This part holds the root of a drone's arm between the two plates of its centre frame. Take the inner end of the arm's tube, on its axis, as datum: the tube is 50 mm across and runs outward, with a cross hole for an M5 bolt at 77.5 mm, and leads pass through it. The plates' inner faces lie 31 mm above and below the axis, and each has four holes for M5 screws, at 7.5 and 77.5 mm and 25 mm to either side. The rotor lifts with up to 330 N at 1,025 mm. We need 600 a year, as light as is sensible.

The tube bears on two places 70 mm apart, at the plates' screws. Lift gives 330 × (1,025 − 77.5) = 313 N m at the outer one, so 4.5 kN of shear runs between them. I therefore make two 15 mm lands and join them by two upright webs.

The block is 85 × 64 × 62 mm, milled from 6061-T6. A window from above and a pocket in each side leave the webs, which are 2.5 mm thick where the 50.2 mm bore comes nearest. Even counting only that thickness over the pocket's 46 mm, the shear is 4,500 / (2 × 46 × 2.5) = 20 MPa. Pocket corners of 6.5 mm suit a 12 mm cutter.

Eight M5 threads, 9 mm deep, take the plates. The cross bolt passes the outer land through close 5.1 mm holes, with a spot face at each end. The bore is 0.2 mm wider than the tube, which leaves room for adhesive, and has a 0.5 mm lead-in.

The model, in OpenSCAD:

```openscad
/* Root block. */

$fn = 96;
eps = 0.01;

M5_PITCH = 0.8;
M5_CLOSE = 5.1;  // for the screws that clock a rotor's axis
LEAD_IN = 0.5;
SOCKET_PLAY = 0.2;  // a socket is so much wider than its drawn tube

TUBE_D = 50;
PLATE_GAP = 62;
BLOCK_L = 85;
BLOCK_W = 64;
BLOCK_END = 15;
BLOCK_WINDOW = [46, 38];
BLOCK_WEB_Y = TUBE_D / 2 + 2.6;
BLOCK_SCREWS = [for (x = [BLOCK_END / 2, BLOCK_L - BLOCK_END / 2], s = [1, -1]) [x, s * 25]];
BLOCK_BOLT_X = BLOCK_L - BLOCK_END / 2;
BLOCK_SEAT = BLOCK_W / 2 - 1.5;
WINDOW_R = 6.5;

// A hole down along -z from the origin; lead: the chamfer at its mouth.
module bore(d, depth, lead = 0) {
    translate([0, 0, -depth])
        cylinder(d = d, h = depth + eps);
    if (lead > 0)
        translate([0, 0, -lead])
            cylinder(r1 = d / 2, r2 = d / 2 + lead + eps, h = lead + eps);
}

module tap(d, pitch, depth) {
    bore(d, depth);
    bore(d - pitch, depth + 3 * pitch);
}

// A spot face and a clearance hole in each wall of a socket.
module cross_bolt(radius, seat, size, wall, fit) {
    for (a = [90, -90])
        rotate([a, 0, 0])
            translate([0, 0, radius]) {
                bore(2 * size + 1, radius - seat);
                bore(fit, wall);
            }
}

// The outline of a window between the block's ends, its corners rounded.
module window(width) {
    translate([BLOCK_END, -width / 2])
        offset(r = WINDOW_R) offset(delta = -WINDOW_R)
            square([BLOCK_L - 2 * BLOCK_END, width]);
}

difference() {
    translate([0, -BLOCK_W / 2, -PLATE_GAP / 2])
        cube([BLOCK_L, BLOCK_W, PLATE_GAP]);

    for (a = [90, -90])
        rotate([a, 0, 0])
            translate([0, 0, BLOCK_WEB_Y])
                linear_extrude(BLOCK_W / 2)
                    window(BLOCK_WINDOW[0]);

    translate([0, 0, -PLATE_GAP / 2 - 1])
        linear_extrude(PLATE_GAP + 2)
            window(BLOCK_WINDOW[1] + 10);

    for (a = [0, 180], p = BLOCK_SCREWS)
        translate([p[0], p[1], 0])
            rotate([a, 0, 0])
                translate([0, 0, PLATE_GAP / 2])
                    tap(5, M5_PITCH, 9);

    translate([BLOCK_BOLT_X, 0, 0])
        cross_bolt(BLOCK_W / 2, BLOCK_SEAT, 5, 9, M5_CLOSE);

    translate([BLOCK_L, 0, 0])
        rotate([0, 90, 0])
            bore(TUBE_D + SOCKET_PLAY, BLOCK_L + 1, LEAD_IN, $fn = 192);
}
```
